Before the live poles of a motor's power plug meet, this contact must connect the aluminium housing to earth. Take zero on its own plug axis, with z outward: the plug accepts a blade 1.3 mm high and 0.6 mm thick, the live contacts end at z 2.9 and must be led by at least 0.5 mm, and the socket's resin grips the metal from z -3.6 to -1.2 against the plug's push and pull. The housing's bare pad lies 3 mm below the axis, 6.75 mm to the side and at z -6.6; an M3 screw comes up through it and stands out 2 mm. One goes into each of 100,000 motors a year.

One strip of brass, 0.6 mm thick, makes both blade and screw joint, so no wire or second joint lies in the earth path. It is stamped and bent once, then plated with gold over nickel.

The tip stands at z 3.7, so it meets the plug 0.8 mm before the live contacts. Two lugs widen the blade to 1.8 mm inside the resin and anchor it both ways.

Behind the socket the strip becomes a leg 3 mm wide. It turns through 90°, with 0.6 mm inside radius, into a foot that lies flat on the pad and ends in a 6.4 mm eye. Plain strip would give an M3 screw little more than one turn of thread. A drawn collar adds 0.8 mm, for 1.4 mm in all, or nearly three turns. The screw's 2 mm still pass right through it.

The part in CadQuery (millimetres):

```python
"""Earth contact. The blade lies along z. Behind the socket its leg is bent to a foot, whose tapped collar takes the earth screw."""

import cadquery as cq

EARTH_AT = (13, -17)
EARTH_BOSS_TOP = 5
WINDOW_Z = 9
POWER_Y = -23.6  # the motor's y, measured from its shaft's axis, at which this part's z = 0
POWER_PITCH, POWER_ROW = 2.5, -1
EARTH_PIN = 2.5 * POWER_PITCH
POWER_BLADE_W = 1.3
POWER_BLADE_T = 0.6
EARTH_TIP = 3.7
POWER_RISER = -2.4
EARTH_LEG_W, EARTH_EYE_D, EARTH_COLLAR, EARTH_BEND_R = 3, 6.4, 0.8, 0.6


def blade(width, thickness, tail, tip, anchor):
    """A flat contact along z, with a pointed tip and two lugs that anchor it in the resin between the levels of anchor."""
    half, lug = width / 2, width / 2 + 0.25
    flank = [(half, -tail), (half, anchor[0]), (lug, anchor[0]), (lug, anchor[1]), (half, anchor[1]), (half, tip - width), (half / 2, tip)]
    corners = [*flank, *[(-x, z) for x, z in reversed(flank)]]
    return cq.Workplane("XZ").polyline(corners).close().extrude(thickness / 2, both=True)


EARTH_DROP = WINDOW_Z + POWER_ROW - EARTH_BOSS_TOP  # from the blade's middle to the foot's sole
EARTH_REACH, EARTH_BEHIND = EARTH_AT[0] - EARTH_PIN, POWER_Y - EARTH_AT[1]

t, radius = POWER_BLADE_T, EARTH_BEND_R + POWER_BLADE_T
bend_x, bend_y = radius - EARTH_DROP, t / 2 - radius  # the bend's axis

leg = (
    cq.Workplane("XY", origin=(0, 0, EARTH_BEHIND))
    .moveTo(0, t / 2)
    .lineTo(bend_x, t / 2)
    .tangentArcPoint((-EARTH_DROP, bend_y), relative=False)
    .lineTo(-EARTH_DROP, -EARTH_REACH)
    .lineTo(t - EARTH_DROP, -EARTH_REACH)
    .lineTo(t - EARTH_DROP, bend_y)
    .tangentArcPoint((bend_x, -t / 2), relative=False)
    .lineTo(0, -t / 2)
    .close()
    .extrude(EARTH_LEG_W / 2, both=True)
)

foot = cq.Workplane("YZ", origin=(-EARTH_DROP, -EARTH_REACH, EARTH_BEHIND))

result = (
    blade(POWER_BLADE_W, POWER_BLADE_T, EARTH_LEG_W / 2 - EARTH_BEHIND, EARTH_TIP, (POWER_RISER - 0.5, POWER_RISER + 0.5))
    .union(leg)
    .union(foot.circle(EARTH_EYE_D / 2).extrude(t))
    .union(foot.circle((3 + t) / 2).extrude(t + EARTH_COLLAR))
    .cut(foot.circle(1.5).extrude(t + EARTH_COLLAR))  # M3
)
```
